Under each motor of the spraying drone a cup must enclose the motor controller and carry the spray nozzle. Coordinates: x outwards along the arm from the motor's axis, z up from the arm tube's axis.

- Above: the motor mount's underside at z 25.5, round at radius 53 about the motor and narrowing to the clamp, with M3 threads at (-19, ±33.5) and (27, ±27).
- Arm clamp: 52 wide, x -71 to -45, reaching below z -20.
- Controller: 50 x 40, centred at x 14, down to z 7.5.
- Below: the nozzle's stem, 18 in diameter but 17.8 above its flange, on the motor's axis. Its 34 mm flange bears at z -20, with three M3 threads on a 26 circle, one of them straight outwards.

The nozzle's end hangs at z -154, where people and crops knock it. Water that gets in must get out. Sun and spray all day; 1,200 pieces a year.

With 1,200 a year an injection mould pays, and ASA keeps its strength in sunlight. The cup is drop-shaped, 54 mm in radius at the rim, 1 mm beyond the mount's edge, with 2 mm walls and 4° of draft.

The nozzle is a lever 134 mm long under the floor, so the floor is 4 mm thick, twice the wall. It has an 18 mm hole for the stem and three for its screws.

Four posts rise from the floor to the mount. They are hollow from below, which keeps their walls near 2 mm and lets short screws clamp a 2 mm web right under the mount. Solid posts would sink and need long screws.

Towards the arm the cup is open, with a cut-out 53 mm wide at the floor, 0.5 mm clear of the clamp on each side. The same gap drains it.

The model, in build123d:

```python
"""Pod cover."""

import math
from build123d import *

CLEAR = {3: 3.4, 4: 4.5, 5: 5.5}  # clearance holes
TUBE_START = 45
CLAMP_W = 52
POD_R, POD_TAIL, POD_BOTTOM, POD_WALL, POD_DRAFT = 54, (-71, 29), -20, 2, 4
POD_FLOOR = 4  # takes a knock on the nozzle
COVER_END = -58
MOUNT_UNDER = 25.5
BLOCK_L = 26
INNER_TOWER, OUTER_TOWER, TOWER_D = (-19, 33.5), (27, 27), 10.5  # the cover's screws
STEM_D = 18
STEM_BOLTS = 26
UP = (Align.CENTER, Align.CENTER, Align.MIN)


def tan(degrees):
    return math.tan(math.radians(degrees))


def both(half):
    """A symmetric outline or pattern from its right half."""
    return [(x, -y) for x, y in half] + half[::-1]


def ring(diameter, count, start=0):
    turns = [math.radians(start + k * 360 / count) for k in range(count)]
    return [(diameter / 2 * math.cos(t), diameter / 2 * math.sin(t)) for t in turns]


def pod_outline(inset):
    """A drop: round about the motor, with straight flanks to the tube."""
    r, (x, y) = POD_R - inset, (POD_TAIL[0], POD_TAIL[1] - inset)
    turn = math.atan2(y, x) - math.acos(r / math.hypot(x, y))
    touch = (r * math.cos(turn), r * math.sin(turn))
    with BuildSketch(mode=Mode.PRIVATE) as outline:
        with BuildLine():
            ThreePointArc((touch[0], -touch[1]), (r, 0), touch)
            Polyline(touch, (x, y), (x, -y), (touch[0], -touch[1]))
        make_face()
    return outline.face()


TOWERS = both([INNER_TOWER, OUTER_TOWER])
COVER_CUT = Plane((COVER_END, 0, MOUNT_UNDER), z_dir=(1, 0, tan(1)))


def pod_body(inset):
    """The cover's cup, which runs on past its open end."""
    height = MOUNT_UNDER - POD_BOTTOM - (POD_FLOOR if inset else 0)
    with BuildPart(mode=Mode.PRIVATE) as body:
        loft([Pos(0, 0, MOUNT_UNDER - down) * pod_outline(inset + down * tan(POD_DRAFT)) for down in (0, height)], ruled=True)
        fillet(body.faces().sort_by(Axis.Z)[0].edges().filter_by(lambda e: e.center().X > POD_TAIL[0] + 1), 6 - inset)
    return body.part


def pod_towers(inset):
    """Hollow posts that rise from the cover's floor to the mount."""
    height = MOUNT_UNDER - POD_BOTTOM - inset
    with BuildPart(mode=Mode.PRIVATE) as towers:
        with Locations([(x, y, POD_BOTTOM) for x, y in TOWERS]):
            Cone(TOWER_D / 2 - inset + height * tan(1), TOWER_D / 2 - inset, height, align=UP)
    return towers.part


with BuildPart() as cover:
    add(pod_body(0))
    add(pod_body(POD_WALL), mode=Mode.SUBTRACT)
    add(pod_towers(0))
    fillet(cover.edges(Select.NEW).filter_by_position(Axis.Z, POD_BOTTOM + 1, 0), 0.6)
    add(pod_towers(POD_WALL), mode=Mode.SUBTRACT)
    with BuildSketch(Plane.XY.offset(POD_BOTTOM)):
        with Locations((-TUBE_START + 2, 0)):
            Rectangle(2 * BLOCK_L, CLAMP_W + 1, align=(Align.MAX, Align.CENTER))  # room for the clamp, which also drains the pod
        Circle(STEM_D / 2)
    extrude(amount=MOUNT_UNDER - POD_BOTTOM, taper=-1, mode=Mode.SUBTRACT)
    split(bisect_by=COVER_CUT)
    with Locations(TOWERS + ring(STEM_BOLTS, 3)):
        Hole(CLEAR[3] / 2)

result = cover.part
```
